- A toy truck's wheel needs something to turn on, and a bright, metal-looking centre.
- Heights are along the wheel's axis from the wheel's back face, outward positive, mm.
- Wheel: 7.2 bore, 4.4 long, opening into a recess 18 across; its rim ends at 6. It must spin freely and stay on.
- Behind the wheel: a skirt's disc and the leg's wall, lying together from -0.3 to -3.8, with a 4.8 hole through both. The part must also hold these two together.
- From inside the leg comes a 2.3 x 5 tapping screw with a 6 mm washer head, which seats at -3.8.
- Load: a child's push on the wheel; no weight rests on it.
- Needed: 100,000 a year, two in each toy.

Axle, cap and clamp can be one round piece, which saves a separate axle and its fitting. I mould it in ABS, parted under the cap, and spray the cap silver with the axle masked, so that paint doesn't rub in the bore.

The 7 mm journal runs in the wheel's 7.2 mm bore. It is 4.9 mm long against the wheel's 4.4, so the wheel keeps 0.5 mm of end play however hard the screw is turned. The journal's shoulder lands on the skirt at -0.3. From there a 4.6 mm stud goes through skirt and leg and stops at -3.6, 0.2 mm short of the inner face. The screw's washer therefore pulls on the leg, not on the stud, and clamps the two walls.

The pilot is 1.9 mm, and the screw bites 4.8 mm. The cap is 16.6 mm across, so it sits inside the wheel's recess and covers the bore.

The model, in CadQuery:

```python
"""Hub. Hub cap and axle in one; its stud clamps the skirt to the leg."""

import cadquery as cq

WALL = 1.8
RIB_DRAFT = 0.6
PLAY = 0.2
PILOT_D = 1.9
STUD_D = 4.6
HIP_W = 20
WHEEL_IN = 22
WHEEL_T = 6
HUB_R, JOURNAL_D, HUB_SINK = 8.3, 7, 1.6

cap, shoulder, foot = WHEEL_T - HUB_SINK + PLAY, -0.3, HIP_W - WALL - WHEEL_IN + PLAY

profile = [
    (0, foot), (STUD_D / 2 - 0.05, foot), (STUD_D / 2, shoulder),
    (JOURNAL_D / 2 - 0.06, shoulder), (JOURNAL_D / 2, cap), (HUB_R, cap), (HUB_R, cap + 1.6),
    (HUB_R - 1, cap + 1.6), (HUB_R - 1.3, cap + 1.1), (3, cap + 1.5), (2.6, cap + 2.2),
    (1.5, cap + 2.2), (1.3, cap + 1.8), (0, cap + 1.8),
]
part = cq.Workplane("XZ").polyline(profile).close().revolve(360, (0, 0, 0), (0, 1, 0))

pilot = (
    cq.Workplane("XY", origin=(0, 0, foot))
    .circle(PILOT_D / 2)
    .extrude(cap - foot, taper=RIB_DRAFT)
)

result = part.cut(pilot)
```
